- Last gear of a disc drive in a cleaning robot: it turns the output shaft at 45 rpm under 1.05 N m, and takes 2 N m when the disc jams.
- Datum: middle of the steel hub it sits on; heights along the axis.
- Hub, supplied: 10.2 mm across and 8.7 long, with a hexagon 13.5 across flats and 5 long at mid-length.
- Mating pinion: acetal, 12 teeth, module 1, 20 degrees, profile shift +0.3, centres 27 mm. It spans -3.4 to +4.6. The ratio is 3.5.
- Room: case bore 45.2 mm; floor at -5.4. Another wheel passes at +4.6, to within 8.6 mm of the axis.
- Greased, closed gearbox.
- 100,000 a year, two per robot.

A 3.5 ratio on a 12-tooth pinion gives 42 teeth, and the 27 mm centres then fix the shift at -0.3. In a jam the teeth carry 2 N m / 21 mm = 95 N. The wheel is 7.4 mm wide and meets the pinion over 7.1 mm, so that is 13 N per millimetre.

Nylon is tough and runs well on acetal. Moulding forms the teeth at once, with all of them in one half of the tool so that no parting line crosses a flank.

A solid wheel would sink and warp, so a 2.2 mm web joins rim and boss, with six ribs on each side. The boss is 18.5 mm across, which leaves 1.7 mm of nylon over the hexagon's rounded corners. It is 8 mm long and passes 0.6 mm under the neighbouring wheel.

The model, in build123d:

```python
"""Output wheel."""

import math
from build123d import *

DRAFT = 0.7
MODULE = 1
WHEEL_TEETH = 42
SHIFT = 0.3
BACKLASH = 0.1
PRESSURE_ANGLE = 20
GEAR_W = 7.4
SEAT_D = 6.97
SHAFT_FLATS = 5.5
HUB_D, HUB_L, HUB_HEX, HUB_BAND, HUB_PLAY = 10.2, 8.7, 13.5, 5, 0.06  # sintered hub in wheel and disc
HUB_BOSS_D, HUB_BOSS_L = 18.5, 8  # the plastic round it
CUT = Mode.SUBTRACT


def tan(degrees):
    return math.tan(math.radians(degrees))


def post(d, z0, z1, draft=DRAFT, mode=Mode.ADD):
    """A round boss or cored hole, d across at z0 and narrowing toward z1."""
    radii = (d / 2, d / 2 - abs(z1 - z0) * tan(draft))
    with Locations((0, 0, (z0 + z1) / 2)):
        if draft:
            Cone(*(radii if z1 > z0 else radii[::-1]), abs(z1 - z0), mode=mode)
        else:
            Cylinder(d / 2, abs(z1 - z0), mode=mode)


def pin(d, z0, z1, mode=Mode.ADD):
    """A parallel pin or hole."""
    post(d, z0, z1, 0, mode)


def slab(x0, x1, y0, y1, z0, z1, draft=DRAFT, mode=Mode.ADD):
    """A block or pocket with these sides at z0, narrowing toward z1."""
    e = abs(z1 - z0) * tan(draft)
    rims = [Wire.make_polygon([(x0 + k, y0 + k, z), (x1 - k, y0 + k, z), (x1 - k, y1 - k, z), (x0 + k, y1 - k, z)]) for k, z in ((0, z0), (e, z1))]
    add(Solid.make_loft(rims, ruled=True), mode=mode)


def two_flats(d, across, plane):
    with BuildSketch(plane) as face:
        Circle(d / 2)
        Rectangle(d + 1, across, mode=Mode.INTERSECT)
    return face.sketch


def gear_outline(module, teeth, shift, plane, helix=0):
    """Involute teeth, thinned for backlash; the first one points along x. The module is taken square to the teeth."""
    slant = math.cos(math.radians(helix))
    alpha, pitch = math.atan(tan(PRESSURE_ANGLE) / slant), module * teeth / 2 / slant
    base, tip, root = pitch * math.cos(alpha), pitch + module * (1 + shift), pitch + module * (shift - 1.25)
    involute = lambda angle: math.tan(angle) - angle
    thick = module * (math.pi / 2 / slant + 2 * shift * math.tan(alpha)) - BACKLASH
    half = lambda r: thick / (2 * pitch) + involute(alpha) - involute(math.acos(min(base / r, 1)))
    low = max(base, root)
    with BuildSketch(plane) as face:
        with BuildLine():
            for k in range(teeth):
                at = lambda r, side, n=k: (r * math.cos(a := 2 * math.pi * n / teeth + side * half(r)), r * math.sin(a))
                for side in (-1, 1):
                    ThreePointArc(at(low, side), at((low + tip) / 2, side), at(tip, side))
                    if root < base:
                        Line(at(root, side), at(base, side))
                RadiusArc(at(tip, -1), at(tip, 1), -tip)
                RadiusArc(at(root, 1), at(root, -1, k + 1), -root)
        make_face()
    return face.sketch


def make_drive_hub():
    """Moulded into wheel and disc."""
    with BuildPart() as hub:
        with BuildSketch() as band:
            RegularPolygon(HUB_HEX / 2, 6, major_radius=False)
            fillet(band.vertices(), 1.5)
        extrude(amount=HUB_BAND / 2, both=True)
        pin(HUB_D, -HUB_L / 2, HUB_L / 2)
        with BuildSketch() as bore:
            add(two_flats(SEAT_D + HUB_PLAY, SHAFT_FLATS + HUB_PLAY, Plane.XY))
            fillet(bore.vertices().filter_by(lambda corner: abs(corner.Y) > 1), 0.25)
        extrude(amount=HUB_L, both=True, mode=CUT)
    return hub.part


def hub_room(z):
    """Leaves the room of a drive hub whose middle lies at z."""
    hub = make_drive_hub()
    with Locations((0, 0, z)):
        add(hub, mode=CUT)
        pin(HUB_D, -HUB_L / 2, HUB_L / 2, CUT)


rim = MODULE * WHEEL_TEETH / 2 - 4
with BuildPart() as wheel:
    extrude(gear_outline(MODULE, WHEEL_TEETH, -SHIFT, Plane.XY.offset(-GEAR_W / 2)), amount=GEAR_W)
    for side in (1, -1):
        web, face = side * 1.1, side * GEAR_W / 2
        post(2 * rim, face, web, mode=CUT)
        post(HUB_BOSS_D, web, side * HUB_BOSS_L / 2)
        with PolarLocations(0, 6):
            slab(HUB_BOSS_D / 2 - 1, rim + 0.5, -0.7, 0.7, web, face - side * 0.5)
    hub_room(0)

result = wheel.part
```
